A pool robot's motor shaft drives an impeller at one end and a worm at the other: 2,800 rpm both ways, 3.7 N m, 200 a year. Datum is the pump-side face of its 6005 bearing.

Toward the gear: the bearing to 12 mm, a 24 mm lip seal from 14 to 21, and a worm with a 12 mm bore from 53 to 88, held by a 3 mm cross pin at 83. Its mesh at 65.5 mm brings 550 N of thrust at a 10 mm radius, in either sense, and 200 N sideways.

Toward the pump: a shrunk-on rotor with a 22 mm bore from 20 to 90 mm, a 6203 bearing from 99 to 111, a 16 mm lip seal from 115 to 122, a 16 mm face seal from 136 to 149, and an impeller with a 12 mm bore from 149 to 175, with a 4 x 4 x 18 key and an M10 nut. That end is in chlorinated water.

The seals need a hard surface and the pump end must not rust, so I take 420 stainless steel. It is turned, induction hardened where the seals run, ground and passivated. That meets only the first need: chlorinated water pits 420, soonest in the crevices under the face seal's bellows, the impeller and the nut. Before the shaft is made, the steel must change to duplex 1.4462, with hard chrome ground to 16 and 24 mm where the two lip seals run, in place of the hardening.

The diameters step down both ways from a 30 mm collar between rotor and 6005, so every part slides on from its own end. The collar stops both of them. The seal lands are 16 and 24 mm, under the bearing seats of 17 and 25, so no bearing ring is pressed across a ground land.

The gear end bends most. Where the shaft drops to 12 mm, the mesh is 12.5 mm away: 200 N x 12.5 mm + 550 N x 10 mm = 8 N m. On 170 mm³ that is 47 MPa, low for either steel. The worm stops on a shoulder there, and the cross pin holds it the other way. The impeller has a shoulder, a keyway and an M10 nose with a thread relief.

CAD program (CadQuery, mm):

```python
"""Worm shaft, along z: the gear is toward +z, and the datum, the pump-side face of the 6005, is at z = 77."""

import cadquery as cq

K5 = 0.006
HUB_FRONT = -98
HUB_REAR = -72
STACK_REAR = 57
MOTOR_JOINT = 77
PUMP_BEARING_Y = -34
BEARING_L = 12
WORM_FROM = 130
WORM_TO = 155
WORM_END = 165
WORM_BORE = 12


def cut_keyway(body, shaft_d, size, length, z):  # DIN 6885 A, on the shaft's +x side
    key_floor = shaft_d / 2 - (size + 1) / 2
    key_seat = cq.Plane(origin=(key_floor, 0, z), xDir=(0, 0, 1), normal=(1, 0, 0))
    return body.cut(cq.Workplane(key_seat).slot2D(length, size).extrude(size))


def cross_pin(body, z, radius):
    return body.cut(cq.Workplane("XZ", origin=(0, radius, z)).circle(3 / 2).extrude(2 * radius))


IMPELLER_BORE = 12
IMPELLER_KEY = (IMPELLER_BORE, 4, 18, (HUB_FRONT + HUB_REAR) / 2)
SHAFT_NOSE, NOSE_RELIEF, NOSE_RELIEF_W, WORM_HUB_R = HUB_FRONT - 14.5, 1.1, 3, 8.5
HUB_SEAT_R = IMPELLER_BORE / 2 - 0.01
PUMP_LAND_R = 8
PUMP_JOURNAL_R = 8.5 + K5
ROTOR_SEAT_R = 11.02
WORM_JOURNAL_R = 12.5 + K5
OIL_LAND_R = 12
WORM_SEAT_R = WORM_BORE / 2 - 0.01

# The half section (radius, z), with its chamfers
ROTOR_SHAFT = [
    (0, SHAFT_NOSE),
    (5 - 1, SHAFT_NOSE),
    (5, SHAFT_NOSE + 1),
    # the thread relief of the nose
    (5, HUB_FRONT - 1 - NOSE_RELIEF_W / 2),
    (5 - NOSE_RELIEF, HUB_FRONT - 1 - NOSE_RELIEF_W / 2),
    (5 - NOSE_RELIEF, HUB_FRONT + 0.5),
    (HUB_SEAT_R - 0.5, HUB_FRONT + 0.5),
    (HUB_SEAT_R, HUB_FRONT + 1),
    (HUB_SEAT_R, HUB_REAR),
    (PUMP_LAND_R - 0.6, HUB_REAR),
    (PUMP_LAND_R, HUB_REAR + 2),
    (PUMP_LAND_R, PUMP_BEARING_Y - 2),
    (PUMP_JOURNAL_R, PUMP_BEARING_Y),
    (PUMP_JOURNAL_R, PUMP_BEARING_Y + BEARING_L),
    (ROTOR_SEAT_R - 0.5, PUMP_BEARING_Y + BEARING_L),
    (ROTOR_SEAT_R, PUMP_BEARING_Y + BEARING_L + 0.5),
    (ROTOR_SEAT_R, STACK_REAR),
    (15 - 0.5, STACK_REAR),
    (15, STACK_REAR + 0.5),
    (15, MOTOR_JOINT - 0.5),
    (15 - 0.5, MOTOR_JOINT),
    (WORM_JOURNAL_R, MOTOR_JOINT),
    (WORM_JOURNAL_R, MOTOR_JOINT + BEARING_L),
    (OIL_LAND_R, MOTOR_JOINT + BEARING_L + 2),
    (OIL_LAND_R, WORM_FROM - 8),
    (WORM_HUB_R, WORM_FROM),
    (WORM_SEAT_R, WORM_FROM),
    (WORM_SEAT_R, WORM_END - 0.8),
    (WORM_SEAT_R - 0.8, WORM_END),
    (0, WORM_END),
]
WORM_PIN_Y = (WORM_TO + WORM_END) / 2

piece = cq.Workplane("XZ").polyline(ROTOR_SHAFT).close().revolve(360, (0, 0), (0, 1))
piece = cross_pin(piece, WORM_PIN_Y, WORM_BORE / 2)
piece = cut_keyway(piece, *IMPELLER_KEY)

result = piece
```
